- Link of a six-axis robot arm between the forearm roll joint (J4) and the wrist bend joint (J5). 300 a year.
- Datum: z runs along J4's axis from the elbow's axis; y points to the side where J5's drive sits.
- Elbow end: J4's steel spigot, 68 mm across, on the z axis from z = 86 to 98, with twelve radial M4 threads at z = 91.5.
- Wrist end: a barrel on an axis along y at z = 368. Its 86 mm spigot ends at y = 135 and has eight M3 clearance holes on a 76 mm circle. The drive, 66 mm across, reaches on to y = 183.
- The drive's power plugs, near z = 345, must be reachable from behind.
- The wrist turns whole turns about J5 within a radius of 130 mm, from y = −50 to 50.
- Wires run inside from end to end; a 4.5 mm cable needs a clip outside, near the middle.
- Worst bending: 95 N m. Dust and splashes.

The wrist's swing blocks the straight way from J4 to J5, so the link has to bow out and come back behind J5. A hollow, curved shape at 300 a year suits a sand casting in A356 with one core.

The wall is 5 mm. At the waist, 69 mm wide, a round tube of that size has about 15,000 mm³ of section modulus, so 95 N m gives some 6 MPa, low enough to use the alloy as cast.

The core leaves through three openings that the link needs anyway: the collar, the bore behind J5, and a 31 mm hatch hole over the power plugs. Only the seats are machined. The collar is bored 68 mm to H6 and has twelve countersunk holes, so that its screws draw it tight on the spigot. At J5 a 12 mm thick ring has a recess 2 mm deep for the barrel, and in the 10 mm behind it eight blind M3 threads. An M4 thread at the waist takes the cable's clip. Against dust and splashes, a rubber band covers the collar and its screws, and a 50 mm cover, held by two M3 screws, closes the hatch hole on a foam gasket.

The part in build123d (millimetres):

```python
"""Forearm."""

import math
from dataclasses import dataclass
from functools import cache
from build123d import *

SHOULDER_HEIGHT = 135
UPPER_ARM = 411
FOREARM = 368
SIDE_OFFSET = 6
J2_NOSE, J3_NOSE, J5_NOSE = 76, 74, 62  # from the J1, J4 and J6 axis to the next joint's nose
PITCH = {2: 0.4, 2.5: 0.45, 3: 0.5, 4: 0.7, 5: 0.8, 6: 1, 8: 1.25}
CLEAR = {2: 2.4, 2.5: 2.9, 3: 3.4, 4: 4.5, 5: 5.5, 6: 6.6, 8: 9}
SUNK_HEAD = 2.24  # ISO 10642, in diameters
LEAD_IN = 0.4
SKIRT_Z, COLLAR_Z, SEAM_Z, RING_SCREW_Z = -13, -12, -1, -6.5
BOSS_Z = 2
RACE_SECTION = 8
SEAT_Z = 15
SEAT_THICK = 10
SHAFT_FLANGE = 4
SEAL_WIDTH = 4
LIP = 1.5
END_TURNS = 4.5
SHIELD_SPIGOT = 3.5
SPRING_ROOM = 1
BRAKE_THICK = 13
POST_HEIGHT = 11
POST_CIRCLE = 56
OUTPUT_RING = (34.5, 3)
SHIM = (3, 6, 0.5)
READ_HEAD = 1
READ_GAP = 0.4
RING_LIP = 0.6
BOARD_HEIGHT = SHIM[2] + POST_HEIGHT
OUTPUT_RING_Z = BOARD_HEIGHT - READ_HEAD - READ_GAP - OUTPUT_RING[1]
TUBE_SECTION = 3
COLLAR_WALL = 6.5
RING_SCREW = (4, 10)
RING_SCREW_SUNK = 0.5


@dataclass(frozen=True)
class Drive:
    """One size of drive board, and where its plugs stand."""
    name: str
    outside: float
    pairs: int  # of contacts and wires in the trunk, 5 A each
    through: tuple  # the trunk through this joint's centre tube
    onward: tuple  # the trunk through the housing's stub
    outlet: tuple  # fused, for the thinner trunk beyond
    through_bus: tuple = (-5, 13.7)
    onward_bus: tuple = (5, 13.7)
    motor: tuple = (0, -26.7)
    brake: tuple = (-25.5, 10)
    sensor: tuple = (13, 11)


ARM_DRIVE = Drive("Arm drive board", 78, 4, through=(12, 26.5), onward=(-12, 26.5), outlet=(26.5, 15.5))
WRIST_DRIVE = Drive("Wrist drive board", 66, 2, through=(9, 23.5), onward=(-9, 23.5), outlet=(24, 15))


@dataclass(frozen=True)
class Joint:
    """One size of joint; diameters unless the name says otherwise."""
    size: str
    gear: int  # strain-wave size
    rated: int  # N m: the motor's, through the gear at 78%
    peak: int  # N m: the controller's limit
    nose: float
    flange: float
    mount_circle: float
    mount_screw: int
    pilot: float
    race: float  # bore of the crossed roller bearing
    spigot: float
    band: float
    ring_screws: int
    rim_circle: float
    rim_bore: float
    rim_screw: int
    spoke: float  # width of a measuring spoke
    beam: float  # and of a solid one
    sleeve_bore: float
    cup: float
    gear_length: float
    boss: float
    boss_circle: float
    boss_screw: int
    spline: float
    spline_circle: float
    spline_width: float
    spline_screw: tuple
    spline_screws: int
    cam: float  # bore of the wave generator's flexible bearing; screw heads and the shaft's flange stay inside it
    cam_circle: float
    cam_screw: float
    tube: float
    tube_bore: float
    tube_seal: float  # its outside
    shaft: float
    ball_bearing: tuple  # name, outside, width
    seal: tuple  # bore, outside
    stator: float
    air_gap: float
    stack: float
    brake: float
    amps: float  # in the motor, at rated torque
    drive: Drive
    ratio: int = 100
    boss_z: float = BOSS_Z
    seat_z: float = SEAT_Z  # where it bears on its casting
    dish: float = 0  # of the wave generator's plug, which the shaft's seal and front bearing reach into
    nest: float = 0  # of the stator's end turns in the end shield
    kin: "Joint" = None  # the size whose pieces it takes where it has none of its own

    collar = property(lambda j: j.spigot + 2 * COLLAR_WALL)
    sensor = property(lambda j: j.spigot - 12)
    race_outside = property(lambda j: j.race + 2 * RACE_SECTION)
    race_shoulder = property(lambda j: j.race + 11)
    can = property(lambda j: j.stator + 14)
    shield_circle = property(lambda j: j.stator + 7)
    cam_flange = property(lambda j: j.cam_circle + 2 * j.cam_screw)
    tube_seat = property(lambda j: j.tube + 2 * TUBE_SECTION)  # outside of the centre tube's bearing
    cam_pilot = property(lambda j: j.tube_seal + 2 * LIP)
    brake_pilot = property(lambda j: j.ball_bearing[1] - 5)
    hub_neck = property(lambda j: max(j.shaft, j.tube_seat) + 4)
    lead_radius = property(lambda j: min(j.stator / 2 - 4, 32))
    disc = property(lambda j: min(2 * j.lead_radius - 9, POST_CIRCLE - 5))
    boss_screw_length = property(lambda j: max(2 * j.boss_screw, 12))
    on_ledge = property(lambda j: j.seat_z > SEAT_Z)
    gear_z = property(lambda j: j.boss_z + j.gear_length)
    cam_z = property(lambda j: j.gear_z - j.dish)
    seal_z = property(lambda j: j.cam_z + SHAFT_FLANGE + 1)
    ball_z = property(lambda j: j.seal_z + SEAL_WIDTH + LIP)
    motor_z = property(lambda j: j.ball_z + j.ball_bearing[2])
    stack_z = property(lambda j: j.motor_z + 1 + END_TURNS)
    shield_z = property(lambda j: j.stack_z + j.stack + END_TURNS + 1 - j.nest + SHIELD_SPIGOT)
    rear_ball_z = property(lambda j: j.shield_z - SHIELD_SPIGOT)
    spring_z = property(lambda j: j.rear_ball_z + j.ball_bearing[2])
    brake_z = property(lambda j: j.spring_z + SPRING_ROOM + LIP)
    encoder_z = property(lambda j: j.brake_z + BRAKE_THICK)
    tube_end = property(lambda j: j.encoder_z + OUTPUT_RING_Z + OUTPUT_RING[1] - RING_LIP)
    board_z = property(lambda j: j.encoder_z + BOARD_HEIGHT)


LARGE = Joint("L", gear=25, rated=140, peak=160, nose=119, flange=114.5, mount_circle=105, mount_screw=4, pilot=97, race=80, spigot=96, band=115, ring_screws=20,
              rim_circle=75, rim_bore=66, rim_screw=4, spoke=12, beam=6, sleeve_bore=69, cup=64, gear_length=34, boss=40, boss_circle=30, boss_screw=6,
              spline=85, spline_circle=75, spline_width=10, spline_screw=(4, 16), spline_screws=16, cam=45.2, cam_circle=36, cam_screw=3,
              tube=18, tube_bore=15, tube_seal=24, shaft=25, ball_bearing=("6805", 37, 7), seal=(30, 37), stator=76, air_gap=48, stack=23, brake=74, amps=9, drive=ARM_DRIVE)
MEDIUM = Joint("M", gear=20, rated=62, peak=95, nose=104, flange=99.5, mount_circle=90, mount_screw=4, pilot=80, race=60, spigot=82, band=100, ring_screws=16,
               rim_circle=63, rim_bore=55, rim_screw=3, spoke=9, beam=5, sleeve_bore=54, cup=51.5, gear_length=29, boss=33, boss_circle=24, boss_screw=5,
               spline=70, spline_circle=62, spline_width=7.5, spline_screw=(3, 12), spline_screws=16, cam=35.6, cam_circle=29.5, cam_screw=2.5,
               tube=15, tube_bore=13, tube_seal=21, shaft=20, ball_bearing=("6804", 32, 7), seal=(24, 32), stator=60, air_gap=38, stack=16, brake=66, amps=6, drive=ARM_DRIVE)
SMALL = Joint("S", gear=17, rated=35, peak=50, nose=87, flange=82, mount_circle=74, mount_screw=3, pilot=68, race=50, spigot=68, band=84, ring_screws=12,
              rim_circle=49.5, rim_bore=43, rim_screw=3, spoke=7.5, beam=4, sleeve_bore=45.5, cup=44, gear_length=26.5, boss=28, boss_circle=21, boss_screw=4,
              spline=60, spline_circle=54, spline_width=6.5, spline_screw=(3, 12), spline_screws=8, cam=30.3, cam_circle=24.5, cam_screw=2.5,
              tube=12, tube_bore=10, tube_seal=16, shaft=17, ball_bearing=("6803", 26, 5), seal=(21, 29), stator=50, air_gap=31, stack=14, brake=62, amps=4, drive=WRIST_DRIVE)
CAST_WALL = 5


@dataclass(frozen=True)
class Housing:
    """A barrel round one joint, cut off on a slant for its cap, with a stub to one side."""
    joint: Joint
    barrel: float
    stub_z: float
    rim_z: float
    slant: float
    stub: float
    stub_end: float  # of the painted stub, from the barrel's axis
    takes: Joint = None  # the joint whose output sits in the stub's collar; with none, the stub runs on as the upper arm
    wall: float = 6


SHOULDER = Housing(LARGE, 122, 80, 124, 19, LARGE.band, J2_NOSE + COLLAR_Z, takes=LARGE)
ELBOW = Housing(SMALL, 111, 85, 133, 19, MEDIUM.band, J3_NOSE + COLLAR_Z, takes=MEDIUM, wall=8)
WRIST_HOUSING = Housing(SMALL, 96, 73, 110, 17, SMALL.band, J5_NOSE + COLLAR_Z, takes=SMALL)
GASKET_GAP = 0.68
GASKET_GROOVE = 3
BARREL_END, BARREL = 133, 97
BARREL_SPIGOT, BARREL_SPIGOT_LENGTH, BARREL_CIRCLE = 86, 2, 76
FOREARM_ROWS = ((-43, 97, 43, 97, 86), (-41, 119, 48, 111, 85), (-25, 150, 62, 126, 81), (10, 182, 87, 146, 74), (56, 214, 123, 179, 69),
                (100, 250, 163, 222, 69), (127, 283, 195, 272, 74), (137, 303, 210, 322, 82), (138.5, 313, 210, 367, 89), (137.5, 317, 193, 400, 94),
                (135.5, 319, 164, 414, 96), (BARREL_END, FOREARM - BARREL / 2, BARREL_END, FOREARM + BARREL / 2, BARREL))
HATCH = 50
HATCH_BORE = 31
HATCH_CIRCLE = 39
HATCH_Y = 200
HATCH_Z = 338
BASE_HEIGHT = SHOULDER_HEIGHT - SHOULDER.stub_z


@dataclass(frozen=True)
class Holes:
    """Like holes. Each place has its origin at the mouth and z out of the piece; a tapped hole has its thread's depth."""
    places: list
    d: float
    depth: float
    tapped: bool = False
    blind: bool = False
    reamed: bool = False
    counterbore: tuple = None
    countersink: float = 0
    fine: float = 0

    pitch = property(lambda h: h.fine or PITCH[h.d])
    drill = property(lambda h: round(h.d - h.pitch, 2) if h.tapped else round(h.d - 0.2, 1) if h.reamed else h.d)
    drill_depth = property(lambda h: h.depth + (3 * h.pitch if h.tapped else 0.6) * h.blind)


def polar(radius, degrees):
    return radius * math.cos(math.radians(degrees)), radius * math.sin(math.radians(degrees))


def spaced(count):
    """Even angles that straddle the x and y axes."""
    return [360 / count * (k + 0.5) for k in range(count)]


FLIP = Rot(180, 0, 0)


def on_circle(circle, angles, z, down=False):
    return [Pos(*polar(circle / 2, a), z) * (FLIP if down else Pos()) for a in angles]


def radial(radius, angles, z):
    return [Rot(0, 0, a) * Pos(radius, 0, z) * Rot(0, 90, 0) for a in angles]


def chamfered(outline):
    """An outline's corners; a third number is a chamfer of that size."""
    points = []
    for before, corner, after in zip([outline[-1], *outline], outline, [*outline[1:], outline[0]]):
        if len(corner) == 2:
            points.append(tuple(corner))
            continue
        for other in (before, after):
            share = corner[2] / math.dist(corner[:2], other[:2])
            points.append(tuple(c + share * (o - c) for c, o in zip(corner[:2], other[:2])))
    return points


def section(outline, plane=Plane.XZ):
    """The sketch of an outline; for a turned piece, of (radius, z) corners."""
    with BuildSketch(plane) as sketch:
        with BuildLine():
            Polyline(*chamfered(outline), close=True)
        make_face()
    return sketch.sketch


def ring(bore, outside, z0, z1):
    return [(bore / 2, z0), (outside / 2, z0), (outside / 2, z1), (bore / 2, z1)]


def drill(*groups):
    """Cuts holes in the part that is being built."""
    for holes in groups:
        r, mouth = holes.d / 2, 0.6
        if holes.counterbore:
            outline = [(holes.counterbore[0] / 2, mouth), (holes.counterbore[0] / 2, -holes.counterbore[1]), (r, -holes.counterbore[1])]
        elif holes.countersink:
            outline = [(holes.countersink / 2, mouth), (holes.countersink / 2, 0), (r, r - holes.countersink / 2)]
        else:
            outline = [(r, mouth)]
        outline.append((r, -holes.depth))
        if holes.blind:
            outline += [(holes.drill / 2, -holes.depth), (holes.drill / 2, -holes.drill_depth), (0, -holes.drill_depth - 0.3 * holes.drill)]
        else:
            outline.append((0, -holes.depth))
        cutter = revolve(section([(0, mouth), *outline]), Axis.Z, mode=Mode.PRIVATE)
        with Locations(*holes.places):
            add(cutter, mode=Mode.SUBTRACT)


def make_turned(outline, *holes):
    with BuildPart() as piece:
        revolve(section(outline), Axis.Z)
        drill(*holes)
    return piece.part


@cache
def forearm_skin(wall=0):
    with BuildPart() as skin:
        for y0, z0, y1, z1, width in FOREARM_ROWS:
            across = Vector(0, y1 - y0, z1 - z0)
            with BuildSketch(Plane((0, (y0 + y1) / 2, (z0 + z1) / 2), x_dir=-across, z_dir=Vector(1, 0, 0).cross(across))):
                Ellipse(across.length / 2 - wall, min(width, across.length) / 2 - wall)
        loft()
    return skin.part


def nose(origin, toward_stub, toward_cap):
    return Plane(origin, x_dir=Vector(toward_stub).cross(Vector(toward_cap)), z_dir=toward_cap).location


UP, DOWN, ASIDE = (0, 0, 1), (0, 0, -1), (0, 1, 0)
NOSES = ((1, nose((0, 0, -SHOULDER.stub_z), ASIDE, UP), 0, nose((0, 0, BASE_HEIGHT), ASIDE, UP)),
         (2, nose((0, J2_NOSE, 0), UP, ASIDE), 1, nose((0, J2_NOSE, 0), UP, ASIDE)),
         (2, nose((0, SIDE_OFFSET + J3_NOSE, UPPER_ARM), DOWN, ASIDE), 3, nose((0, J3_NOSE, 0), DOWN, ASIDE)),
         (3, nose((0, 0, ELBOW.stub_z), ASIDE, DOWN), 4, nose((0, 0, ELBOW.stub_z), ASIDE, DOWN)),
         (4, nose((0, J5_NOSE, FOREARM), DOWN, ASIDE), 5, nose((0, J5_NOSE, 0), DOWN, ASIDE)),
         (5, nose((0, 0, WRIST_HOUSING.stub_z), ASIDE, DOWN), 6, nose((0, 0, WRIST_HOUSING.stub_z), ASIDE, DOWN)))
CORE_PRINT = 25


def collar_outline(j, stock=0):
    """The collar that takes a joint's output, in that joint's coordinates."""
    return [(0, COLLAR_Z), (j.collar / 2 + 1.2 * stock, COLLAR_Z), (j.collar / 2 + stock, SEAM_Z + stock), (0, SEAM_Z + stock)]


def collar_room(j, depth, stock=0):
    seat, throat, room = j.spigot / 2 - stock, j.spigot / 2 - 4, j.band / 2 - CAST_WALL
    mouth = [(0, CORE_PRINT), (seat, CORE_PRINT)] if stock else [(0, SEAM_Z), (seat + LEAD_IN, SEAM_Z), (seat, SEAM_Z - LEAD_IN)]
    return [*mouth, (seat, SKIRT_Z + stock), (throat, SKIRT_Z + stock), (throat, SKIRT_Z - 4), (room, SKIRT_Z - 10), (room, -depth), (0, -depth)]


def ring_screws(j, at=Pos()):
    d = RING_SCREW[0]
    return Holes([at * p for p in radial(j.collar / 2 - RING_SCREW_SUNK, spaced(j.ring_screws), RING_SCREW_Z)], CLEAR[d], COLLAR_WALL, countersink=SUNK_HEAD * d)


J4_OUTPUT, J5_FRAME = NOSES[3][3], NOSES[4][1]
HATCH_FRAME = nose((0, HATCH_Y, HATCH_Z), UP, ASIDE)
HATCH_SEATS = [(0, y * HATCH_CIRCLE / 2, 0) for y in (1, -1)]
BARREL_LENGTH = BARREL_END - J5_NOSE + BARREL_SPIGOT_LENGTH
BARREL_ANGLES = range(0, 360, 45)
BOW = (FOREARM_ROWS[4][4] / 2, sum(FOREARM_ROWS[4][0:3:2]) / 2, sum(FOREARM_ROWS[4][1:4:2]) / 2)
BOW_CLIP = nose(BOW, (0, *polar(1, 40)), (1, 0, 0)) * Pos(0, 15, -0.1) * Rot(0, 0, 90)  # for the camera's cable, at the waist


def forearm_mouths(stock=0):
    return [J4_OUTPUT * make_turned([*collar_room(SMALL, 0, stock)[:-3], (0, SKIRT_Z - 4)]),
            J5_FRAME * make_turned(ring(0, SMALL.pilot + 1, BARREL_LENGTH - CORE_PRINT, BARREL_LENGTH + SEAT_THICK)),
            HATCH_FRAME * make_turned(ring(0, HATCH_BORE, -CAST_WALL, CORE_PRINT + 10))]


def forearm_room(stock=0):
    with BuildPart() as room:
        add(forearm_skin(CAST_WALL))
        add([J5_FRAME * make_turned(ring(0, BARREL - 4, 0, BARREL_LENGTH + SEAT_THICK)), J4_OUTPUT * make_turned(ring(0, BARREL, SKIRT_Z - 4, 0)),
             HATCH_FRAME * make_turned(ring(0, HATCH + 9, -CAST_WALL, CORE_PRINT))], mode=Mode.SUBTRACT)
        add(forearm_mouths(stock))
    return room.part


def forearm_holes():
    return [ring_screws(SMALL, J4_OUTPUT),
            Holes([J5_FRAME * p for p in on_circle(BARREL_CIRCLE, BARREL_ANGLES, BARREL_LENGTH, True)], 3, 6.8, tapped=True, blind=True),
            Holes([HATCH_FRAME * Pos(p) for p in HATCH_SEATS], 3, CAST_WALL, tapped=True),
            Holes([BOW_CLIP], 4, CAST_WALL + 0.5, tapped=True)]


with BuildPart() as forearm:
    add(forearm_skin())
    add(J4_OUTPUT * make_turned(collar_outline(SMALL)))
    add(forearm_room(), mode=Mode.SUBTRACT)
    add([J5_FRAME * make_turned(ring(0, BARREL_SPIGOT, 0, BARREL_LENGTH)), HATCH_FRAME * make_turned(ring(0, HATCH + 0.5, 0, CORE_PRINT))], mode=Mode.SUBTRACT)
    add(HATCH_FRAME * make_turned(ring(HATCH + 0.5 - 2 * GASKET_GROOVE, HATCH + 0.5, -GASKET_GAP, 1)), mode=Mode.SUBTRACT)
    drill(*forearm_holes())

result = forearm.part
```
